Design the screw closure of a sample vial that is frozen to -196 °C and autoclaved at 121 °C. All depths are below the vial's rim, which is flat and runs from 9.09 to 9.9 mm diameter. The vial is polypropylene; its neck thread is 10.9 over 9.9 mm, right hand, one start, pitch 2 mm, from 1.5 to 6.0 mm deep. Inside the mouth a conical seat narrows from 9.09 mm to 8.6 mm at 2 mm deep, and a 12.5 mm flange lies at 8.4 mm. The closure must hold 95 kPa, vent when half a turn loose, and survive 350 N mm from gloved fingers. It has to pass a 12.7 mm box cell and rise no more than 3.1 mm above the rim. Yearly need: 5 million.

Matching the vial's polypropylene keeps the fit through freezing, so the cap is medical polypropylene too and seals without a gasket. It is injection moulded on an unscrewing core. The cap's thread runs on to the ceiling, 0.8 of a turn past the top of the vial's. If it stopped level with the vial's, 1.6 mm short of the ceiling, the core would have a plain end, 10.8 mm wide and more, that can't pass thread crests of 10.1 mm. Beside the plain top of the neck, the crests still clear its 9.9 mm by 0.1 mm a side.

A plug 2.4 mm long hangs from the 1 mm roof. It meets the seat 1.7 mm down, where it is 8.82 mm across, 0.15 mm over the seat. Its wall is 0.36 mm there so that it springs, and its tip tapers to find the mouth. Half a turn raises it 1 mm and opens 0.05 mm a side. It drafts toward its tip with no undercut, so one steel forms it and the diameter can be held closely.

A 0.1 mm ridge in the ceiling lands on the rim as second seal and stop, with the skirt still 0.3 mm off the flange. The mouth is 11.3 mm wide and plain, which squares the cap before the thread bites. Outside, it is 12.6 mm at the band. The 60 flutes are just 0.1 mm deep, since they leave 0.52 mm of skirt behind the top of the thread.

The part in CadQuery (millimetres):

```python
"""Cap, roof up: z = 0 is the skirt's open end, and the vial's rim lies at z = 8.1.

HEIGHT, CAP_Z, RIM_Z, THREAD_TOP and THREAD_Z are heights above the vial's foot.
"""

import cadquery as cq
from math import atan, degrees, radians, tan

HEIGHT = 48  # capped; a cryobox is 50 high inside
DRAFT, BLEND_R = 0.5, 0.3  # degrees on the cores; radius in moulded corners
CAP_D, CAP_TOP_D, CAP_H, CAP_EDGE_R = 12.6, 12.3, 9.2, 0.8  # at most 12.6, for a cryovial hole of 12.7 to 13.8
BAND_H = 1  # plain band under the ribs
RIBS, FLUTE_R, FLUTE_DEPTH = 60, 0.3, 0.1
ROOF = 1
MOUTH_D = 11.3  # the skirt's bore under the thread
CAP_Z = HEIGHT - CAP_H
SEAT_D, SEAT_L, SEAT_ANGLE = 8.6, 2, 7  # at its narrow end; degrees a side
SEAL_DEPTH = 1.7  # where the plug's shoulder bears, under the rim
SQUEEZE = 0.15  # on the diameter; the steels of plug and seat are trimmed to hold each to +-0.025
PLUG_WALL, PLUG_LEAD, PLUG_LEAD_L, PLUG_ROOT_R = 0.35, 0.1, 0.6, 0.1  # a lip that springs
RIDGE_H, RIDGE_R = 0.1, 0.25
RIM_Z = HEIGHT - ROOF - RIDGE_H
SEAT_SLOPE = tan(radians(SEAT_ANGLE))
SEAT_TOP_D = SEAT_D + 2 * SEAT_L * SEAT_SLOPE
PLUG_D = SEAT_TOP_D - 2 * SEAL_DEPTH * SEAT_SLOPE + SQUEEZE
THREAD_D, PITCH, THREAD_DEPTH, TURNS = 11, 2, 0.5, 2.25  # drawn plain, midway between neck and cap
THREAD_PLAY = 0.2  # neck 10.9 over 9.9, cap 11.1 over 10.1: the flanks overlap by 0.4
NECK_LEAD = 1.5  # plain length under the rim
NECK_D = THREAD_D - THREAD_PLAY / 2 - 2 * THREAD_DEPTH
THREAD_TOP = RIM_Z - NECK_LEAD
THREAD_Z = THREAD_TOP - TURNS * PITCH

ceiling, seal_z = CAP_H - ROOF, RIM_Z - SEAL_DEPTH - CAP_Z
plug_r, tip_z = PLUG_D / 2, seal_z - PLUG_LEAD_L
draft = (ceiling - seal_z) * tan(radians(DRAFT))
root_in, root_out = (plug_r - PLUG_WALL - 2 * draft, ceiling), (plug_r + draft, ceiling)
lean = degrees(atan((CAP_D - CAP_TOP_D) / 2 / (CAP_H - BAND_H)))

# Skirt, roof, plug and ridge
section = cq.Sketch().polygon([
    (MOUTH_D / 2, 0), (CAP_D / 2, 0), (CAP_D / 2, BAND_H), (CAP_TOP_D / 2, CAP_H), (0, CAP_H),
    (0, ceiling), root_in, (plug_r - PLUG_WALL, tip_z), (plug_r - PLUG_LEAD, tip_z), (plug_r, seal_z),
    root_out, (THREAD_D / 2, ceiling),  # the cap's thread runs on to the ceiling, so that the core can unscrew
    (THREAD_D / 2, THREAD_Z - CAP_Z), (MOUTH_D / 2, 0),
])
for corner, radius in [
    ((CAP_TOP_D / 2, CAP_H), CAP_EDGE_R),
    (root_in, BLEND_R),
    ((THREAD_D / 2, ceiling), BLEND_R),
    ((MOUTH_D / 2, 0), BLEND_R),
    (root_out, PLUG_ROOT_R),
]:
    section.reset().vertices(cq.selectors.NearestToPointSelector(corner)).fillet(radius)
section.reset()

ridge = (
    cq.Workplane("XZ")
    .moveTo((SEAT_TOP_D + NECK_D) / 4, ceiling + RIDGE_R - RIDGE_H)
    .circle(RIDGE_R)
    .revolve(360, (0, 0, 0), (0, 1, 0))
)
cap = cq.Workplane("XZ").placeSketch(section).revolve(360, (0, 0, 0), (0, 1, 0)).union(ridge)

# Flutes between the grip ribs
flute = (
    cq.Workplane("XY")
    .circle(FLUTE_R)
    .extrude(CAP_H)
    .rotate((0, 0, 0), (0, 1, 0), -lean)
    .translate((0, 0, BAND_H))
    .val()
)
flutes = (
    cq.Workplane("XY")
    .polarArray(CAP_D / 2 + FLUTE_R - FLUTE_DEPTH, 0, 360, RIBS)
    .eachpoint(lambda loc: flute.moved(loc))
)

result = cap.cut(flutes)
```
